A smoke box on the end of an outdoor smoker needs its top plate, and a chimney stands on it.

The datum is the chamber's flat end plate, to which the roof is also welded, on the box's centre line. The end plate rises 247 mm above the roof there. The box's wall is 5 mm steel. Its outside is 430 mm wide for the first 38 mm, then tapers to 150 mm wide at 174 mm out; its bends have an outside radius of 11 mm.

The chimney is a pipe 139.7 mm across with a 4 mm wall, its axis 84 mm from the end plate. It weighs about 20 kg. Folding its upper length down, towards the end plate, bends its foot by 85 N·m; wind does less. Gas at 200 °C passes through. All joints are to be smoke-tight, and rain mustn't lie in a gutter on top. Forty are needed each year.

The pipe could pass through the roof or stand on it. I let it stand: the hole is 131.7 mm, the pipe's own bore, so the whole end of the pipe bears on the plate, nothing sticks down into the gas, and the outside can be welded all round. That must be done before the roof goes on the end plate, which leaves only 14 mm behind the pipe, too little for a torch. The roof is then welded to the end plate from below, before the box gets its floor.

The plate is 5 mm S235, the same as the wall, so both take the same weld. Folding the chimney puts 85 N·m on the pipe's foot, or about 5.5 N per millimetre of its rim at the worst point. The end plate and the nose wall support the roof within about 15 mm of the pipe, so the bending there is only about 20 MPa.

The outline follows the wall's outer face, with the corners rounded at 11 mm to match its bends. There is no overhang and no ledge to hold water. Laser cutting makes outline and hole in one go.

CAD program (OpenSCAD, mm):

```openscad
// Collector roof.

$fn = 96;

SHEET = 5;
BEND_R = 6;
CHAMBER_L = 1524;
COLLECTOR_L = 174;
COLLECTOR_W = 430;
COLLECTOR_NOSE = 150;
COLLECTOR_NECK = 38;
STACK_D = 139.7;
STACK_WALL = 4;
STACK_X = -846;
STACK_R = STACK_D / 2;
eps = 0.01;

// The collector's plan, from the end plate outward and back.
function collector_corners() =
    let (front = [
        [0, -COLLECTOR_W / 2],
        [-COLLECTOR_NECK, -COLLECTOR_W / 2],
        [-COLLECTOR_L, -COLLECTOR_NOSE / 2]
    ])
    concat(front, [for (i = [len(front) - 1 : -1 : 0]) [front[i][0], -front[i][1]]]);

module make_collector_floor() {
    r = BEND_R + SHEET;
    linear_extrude(SHEET)
        hull() {
            offset(r = r) offset(delta = -r) polygon(collector_corners());
            // The corners at the end plate stay square.
            translate([-COLLECTOR_NECK / 2, -COLLECTOR_W / 2])
                square([COLLECTOR_NECK / 2, COLLECTOR_W]);
        }
}

difference() {
    make_collector_floor();
    translate([STACK_X + CHAMBER_L / 2, 0, -eps])
        cylinder(r = STACK_R - STACK_WALL, h = SHEET + 2 * eps, $fn = 192);
}
```
